A pair of these, 430 mm apart inside, forms the frame of a pack conveyor. Positions are (distance from the inlet end, depth below the conveying surface), in mm.

- Two 25 mm shafts at (680, 104.6) and (1000, 210). Each carries a wheel wider than any hole and is fitted from below. Flange bearings outside: two M10 screws 99 apart.
- Each shaft has its own gearmotor. Both react on the same plate of the pair, each with up to 170 N m, 125 mm from its shaft.
- Rollers on M8 end screws at (815, 28) and (2650, 28); one more at (1115, 125), adjustable by 15 up and down.
- Four M8 slide bars at (30, 80), (345, 80), (20, 152), (345, 190).
- Transfer plates have their undersides 5 below the surface. The last spans 2670 to 2728.
- The next conveyor's belt turns at radius 68.5 about (2760, 68.5).
- 150 kg of packs; wet hall; 120 a year.

Everything on the conveyor locates from this plate, so one laser-cut outline sets all positions. I use 9.53 mm 304: it stands the wet hall bare, and gives six turns of M10 for the bearing screws without nuts. Each gearmotor's reaction, 170 / 0.125 = 1,360 N, goes into the same plate.

The shafts come up from below with their wheels on. Each therefore gets a 32 mm slot, open at the bottom edge, and the flange bearing is then screwed on round the shaft. The adjustable roller has an upright slot, 9.2 by 40. The other rollers and the slide bars have 9 mm holes.

The plate is 280 mm deep and 2,678 long, which stops it 13 mm short of the next belt. The last transfer plate still needs support, so a tongue 25 mm long and 16 deep runs on at the top edge, where that belt curves away.

CAD program (CadQuery, mm):

```python
"""Lane side. Y runs along the conveyor, with the inlet end at y = -4070; Z runs up from the floor, with the conveying surface at z = 900."""

import math
import cadquery as cq

T10 = 9.53
CLEAR = {3: 3.4, 4: 4.5, 5: 5.5, 6: 6.6, 8: 9, 10: 11, 12: 13.5, 16: 17.5, 20: 22}
SHAFT_D = 25
FLANGE_25 = {"bore": SHAFT_D, "bolts": [(-49.5, 0), (49.5, 0)], "screw": 10}  # UCFL205
BELT_TOP = 900
LANE_Y = (-4070, -1392)
LANE_Z = (615, 895)
GREEN_T = 3
ROLLER_R = 25
GREEN_NOSE, GREEN_TAIL = [(y, BELT_TOP - GREEN_T - ROLLER_R) for y in (-1420, -3255)]
GREEN_DRUM, GREEN_SNUB = (-3070, 690), (-2955, 775)
SLAT_T = 4
SLAT_PITCH = 38.1
SLAT_TEETH = 16
SLAT_PINS = SLAT_PITCH / math.sin(math.pi / SLAT_TEETH)  # the pitch circle
SPROCKET_R, TAIL_R = SLAT_PINS / 2 + 3, 64  # to the underside of the slats
SPROCKET = (-3390, BELT_TOP - SLAT_T - SPROCKET_R)
TAIL_Z = BELT_TOP - SLAT_T - TAIL_R
RETURN_SHOES = [(-4040, 820), (-3725, 820), (LANE_Y[0] + 20, TAIL_Z - TAIL_R - 20), (-3725, 710)]  # the chain returns between the upper and the lower pair


def pad(size, point, r):
    """A rounded rectangle of that size about the point, through the plate."""
    y, z = point
    return cq.Workplane("YZ", origin=(0, y, z)).box(*size, 2 * T10).edges("|X").fillet(r)


def holes(d, points):
    return cq.Workplane("YZ").pushPoints(points).circle(d / 2).extrude(T10, both=True)


def bearing_seat(shaft, bottom, unit=FLANGE_25):
    """A slot up to the shaft, and the flange unit's two bolts."""
    (u, v), slot = shaft, unit["bore"] + 7
    opening = pad((slot, 2 * (v - bottom) + slot), (u, bottom), slot / 2 - 0.1)
    return opening.union(holes(unit["screw"], [(u + x, v) for x, _ in unit["bolts"]]))


side = (
    cq.Workplane("YZ")
    .polyline([
        (LANE_Y[0], LANE_Z[0]),
        (LANE_Y[1], LANE_Z[0]),
        (LANE_Y[1], LANE_Z[1] - 16),  # under the outlet's dead plate
        (LANE_Y[1] + 25, LANE_Z[1] - 16),
        (LANE_Y[1] + 25, LANE_Z[1]),
        (LANE_Y[0], LANE_Z[1]),
    ])
    .close()
    .extrude(T10 / 2, both=True)
    .cut(bearing_seat(SPROCKET, LANE_Z[0]))
    .cut(bearing_seat(GREEN_DRUM, LANE_Z[0]))
    .cut(holes(CLEAR[8], [GREEN_NOSE, GREEN_TAIL, *RETURN_SHOES]))
    .cut(pad((CLEAR[8] + 0.2, 40), GREEN_SNUB, 4.5))  # the snub roller tightens the belt
)

result = side
```
